A 3800 kg machine tool is lifted from the side by a fork truck, and this part takes one of its two forks. The fork is 200 mm wide, 60 thick and 1600 long. Above the part lie the bottom flanges of two parallel steel girders. Each flange is 200 wide; they are 1200 apart inside and 1600 over their outer edges, with their undersides in one plane 90 mm above the floor. The part joins both flanges and must not touch the floor while the machine stands on its feet. Allow for four fifths of the mass on one fork, 30 kN, shared by the two flanges. Sixty are needed a year.

The fork has to enter easily, lift under both girders and not slip out sideways. A closed tube does all three, so I saw it from S235 hollow section, 250 x 80 with 6 mm walls, and weld it under the flanges.

The opening is 238 x 68, which leaves 38 mm beside the fork and 8 above it. Standing 80 high under a 90 mm gap, the tube clears the floor by 10. It is 1600 long, flush with the outer edges of both flanges, so the fork bears below each of them. The 15 kN at each crossing then passes straight from fork to flange through the top wall, and the tube hardly bends. The bottom wall keeps the machine from tipping off the forks. Two square saw cuts are the only work on it.

The model, in build123d:

```python
"""Fork pocket."""

import math
from build123d import *

REAR = (1, 0, 0)
TO_FAR = (0, 1, 0)
UP = (0, 0, 1)
HALF_WIDTH = 800
WEB_Z = (106, 646)
BOTTOM_FLANGE_Z = (90, WEB_Z[0])
FORK_SECTION = (250, 80, 6)
FORK_CORNER = 10
CUT = Mode.SUBTRACT
NORMAL = {"X": REAR, "Y": TO_FAR, "Z": UP}


def about(centre, size):
    return (centre - size / 2, centre + size / 2)


def window(u, v, radius=0):
    return [(u[0], v[0], radius), (u[1], v[0], radius), (u[1], v[1], radius), (u[0], v[1], radius)]


def rounding(before, corner, after, radius):
    """Start, middle and end of the arc that rounds a corner."""
    a, b = (before - corner).normalized(), (after - corner).normalized()
    half = math.radians(a.get_angle(b)) / 2
    leg = radius / math.tan(half)
    return corner + a * leg, corner + (a + b).normalized() * (radius / math.sin(half) - radius), corner + b * leg


def outline(points):
    """A flat face inside the corners (u, v) or (u, v, radius)."""
    spots = [Vector(p[0], p[1]) for p in points]
    turns = [rounding(spots[k - 1], spot, spots[(k + 1) % len(spots)], p[2]) if p[2:] and p[2] else (spot,) for k, (spot, p) in enumerate(zip(spots, points))]
    edges = []
    for turn, following in zip(turns, turns[1:] + turns[:1]):
        if len(turn) == 3:
            edges.append(Edge.make_three_point_arc(*turn))
        if (following[0] - turn[-1]).length > 1e-6:
            edges.append(Edge.make_line(turn[-1], following[0]))
    return Face(Wire(edges))


def across(axis, at):
    """The sketch plane square to an axis: (y, z) across X, (x, z) across Y, (x, y) across Z."""
    return {"X": Plane.YZ.offset(at), "Y": Plane.XZ.offset(-at), "Z": Plane.XY.offset(at)}[axis]


def prism(axis, span, points, mode=Mode.ADD):
    with BuildSketch(across(axis, min(span))) as section:
        add(outline(points))
    extrude(section.sketch, abs(span[1] - span[0]), dir=NORMAL[axis], mode=mode)


def box_tube(axis, span, u, v, wall, radius=None):
    radius = radius or 2 * wall
    prism(axis, span, window(u, v, radius))
    prism(axis, span, window((u[0] + wall, u[1] - wall), (v[0] + wall, v[1] - wall), radius - wall), CUT)


def on_own_origin(piece, centred=False):
    """A piece that was drawn where it stands, with its origin moved to the corner or the middle of its box."""
    box = piece.part.bounding_box()
    origin = Vector(*(round(v, 1) for v in (box.center() if centred else box.min)))
    with BuildPart() as own:
        add(Pos(-origin) * piece.part)
    return Pos(origin) * own.part


width, height, wall = FORK_SECTION
with BuildPart() as tube:
    box_tube("Y", (-HALF_WIDTH, HALF_WIDTH), about(0, width), (BOTTOM_FLANGE_Z[0] - height, BOTTOM_FLANGE_Z[0]), wall, FORK_CORNER)

result = on_own_origin(tube)
```
